- Lower side member of a welded combat robot frame. It carries the outer bearings of two wheels.
- Datum: x from the rail's middle, z up from the frame's underside.
- At each end a 16 mm square steel tube rises away at 24°. The undersides meet at x = ±266.7, z = 0.
- Two 16 mm square cross tubes butt against the inboard side at x = ±252, z = 8. They have no holes of their own and are welded all round.
- Four steel pads, each 12 mm wide with an M8 hole right through, are welded on top at z = 16. Their holes are at x = ±184 and ±252.
- Worst load: one bearing, centred at x = 218, lifts its two pads with 860 N and pushes sideways with up to 280 N. Stress should stay below half of yield.
- Indoors and dry. The owner will weld brackets on later.
- Two a year.

The pads and the end tubes leave a height of 16 mm, so I use 16 mm square tube with a 1.5 mm wall. S235 suits the later welding.

Taking the ends as pinned, 860 N shared by two pads gives 784 × 81 − 430 × 68 = 34 N m at x = 184. With a vent in the top wall there, that is about 109 MPa against a yield of 235. That is just under half. The sideways push adds to it and the welded corners relieve it, so a load test has to settle it.

Each end is sawn at 12°, half the 24° turn, so its face matches the next tube's. The underside is 533.4 mm long.

Welding gas needs a way out. Two 3 mm holes in the inboard side at x = ±252 open into the cross tubes, which would otherwise be sealed. Two more in the top at x = ±184 let the gas out through the pads' threaded holes. All four are drilled before welding, while the walls can still be reached.

The part in FreeCAD (millimetres):

```python
"""Bottom rail, along X about its middle. The origin is on the tube's centre line, 8 above the underside; +Y is up and +Z inboard."""

import math
import FreeCAD as App
import Part
from FreeCAD import Vector

FLAT = 533.4  # 21 in: the underside, over the mitres
SLOPE_ANGLE = 24
TUBE = 16
WALL = 1.5
TUBE_CORNER = 2
VENT = 3  # lets the welding gas out of the cross tubes into the rail, and out of the rail through the pads at x = ±184
WHEELBASE = 436
BOLT_PITCH = 68
RAIL_MITRE = SLOPE_ANGLE / 2
RAIL_LENGTH = FLAT - TUBE * math.tan(math.radians(RAIL_MITRE))
AXLE_X = WHEELBASE / 2
CROSS_X = AXLE_X + BOLT_PITCH / 2  # the cross tubes are in line with the outermost bolts
INNER_BOLT_X = AXLE_X - BOLT_PITCH / 2
RAIL_VENTS = (-CROSS_X, CROSS_X)
RISER_VENTS = (-INNER_BOLT_X, INNER_BOLT_X)
length = RAIL_LENGTH
mitres = (RAIL_MITRE, RAIL_MITRE)
wall = WALL
side_vents = RAIL_VENTS
top_vents = RISER_VENTS


def rounded_bar(size, corner):
    """Square bar along X, centred on the origin, with its long edges rounded."""
    bar_length = length + 2 * TUBE
    bar = Part.makeBox(bar_length, size, size, Vector(-bar_length / 2, -size / 2, -size / 2))
    return bar.makeFillet(corner, [e for e in bar.Edges if e.Length > 2 * TUBE])


tube = rounded_bar(TUBE, TUBE_CORNER).cut(rounded_bar(TUBE - 2 * wall, TUBE_CORNER - wall))

# side view of the mitred rail, taller and wider than the tube
left, right = [TUBE * math.tan(math.radians(mitre)) for mitre in mitres]
outline = Part.makePolygon([
    Vector(-length / 2 - left, -TUBE, -TUBE),
    Vector(length / 2 + right, -TUBE, -TUBE),
    Vector(length / 2 - right, TUBE, -TUBE),
    Vector(-length / 2 + left, TUBE, -TUBE),
    Vector(-length / 2 - left, -TUBE, -TUBE),
])
tube = tube.common(Part.Face(outline).extrude(Vector(0, 0, 2 * TUBE)))

for x in top_vents:
    tube = tube.cut(Part.makeCylinder(VENT / 2, 2 * wall, Vector(x, TUBE / 2, 0), Vector(0, -1, 0)))
for x in side_vents:
    tube = tube.cut(Part.makeCylinder(VENT / 2, 2 * wall, Vector(x, 0, TUBE / 2), Vector(0, 0, -1)))

result = tube
Part.show(result)
```
